Flat work in an 8 inch bench vise is gripped between two hard, replaceable faces, one on each jaw.

- Each lies on a ledge in an iron jaw 200 mm wide. The gripping face must stand 17 mm in front of the ledge's back wall, and the iron's top is 24 mm above the ledge.
- The gripping width is 203 mm.
- Two M8 holes in the back wall are 102 mm apart and 13.25 mm above the ledge. The screws are M8 x 20 with socket heads 13 mm across and 8 mm high, which must never touch the work.
- Clamping force is 15 kN, with occasional hammer blows.
- It must grip against sliding both up and sideways, at 45 HRC or more.
- 4,000 a year.

For hardness with some toughness under the hammer I choose 42CrMo4, hardened to 50 HRC. All cutting comes first: the bar is sawn, milled, serrated and counterbored. After hardening only the back and edges are ground, so that the insert seats flat.

It is 203 mm long, 17 mm thick and 26.5 mm high. It stands 2.5 mm above the iron, so work and hammer meet steel first. The counterbores are 10 mm deep, which sinks the 8 mm heads by 2 mm, leaves 7 mm of steel under them and gives the screws 13 mm in the casting. Their bottom corners are rounded 0.5 mm against cracks in the quench.

Two sets of 90 degree grooves, 0.8 mm deep, cross at 30 degrees either side of upright, so the face resists sliding in both directions. The lower back edge has a 1.5 mm chamfer to clear the ledge's corner.

CAD program (CadQuery, mm):

```python
"""Jaw insert. Lies along x, with its serrated face up at z = 0 and its top edge toward +y."""

import cadquery as cq

JAW_W = 203
INSERT_T, INSERT_H, INSERT_CHAMFER = 17, 26.5, 1.5
INSERT_HOLES = [-51, 51]
INSERT_HOLE, INSERT_CBORE, INSERT_CBORE_DEPTH = 9, 14, 10
INSERT_CBORE_R = 0.5  # against cracks in the quench
SERRATION_PITCH, SERRATION_DEPTH, SERRATION_ANGLE = 2.5, 0.8, 30
SERRATIONS = [(k + 0.25) * SERRATION_PITCH for k in range(-44, 44)]  # where the grooves cross the centre line

insert = (
    cq.Workplane("XY")
    .rect(JAW_W, INSERT_H)
    .extrude(-INSERT_T)
    .edges("|X and <Z and <Y")
    .chamfer(INSERT_CHAMFER)
    .faces(">Z")
    .workplane()
    .pushPoints([(x, 0) for x in INSERT_HOLES])
    .cboreHole(INSERT_HOLE, INSERT_CBORE, INSERT_CBORE_DEPTH)
)
insert = (
    insert.edges("%CIRCLE")
    .edges(cq.selectors.RadiusNthSelector(-1))
    .edges("<Z")
    .fillet(INSERT_CBORE_R)
)

for side in (-1, 1):
    groove = (
        cq.Workplane("XZ", origin=(0, INSERT_H, 0))
        .polyline([(0, -SERRATION_DEPTH), (SERRATION_DEPTH + 0.2, 0.2), (-SERRATION_DEPTH - 0.2, 0.2)])
        .close()
        .extrude(2 * INSERT_H)
        .rotate((0, 0, 0), (0, 0, 1), side * SERRATION_ANGLE)
        .val()
    )
    grooves = (
        cq.Workplane("XY")
        .pushPoints([(side * x, 0) for x in SERRATIONS])
        .eachpoint(lambda loc: groove.moved(loc))
    )
    insert = insert.cut(grooves)

result = insert
```
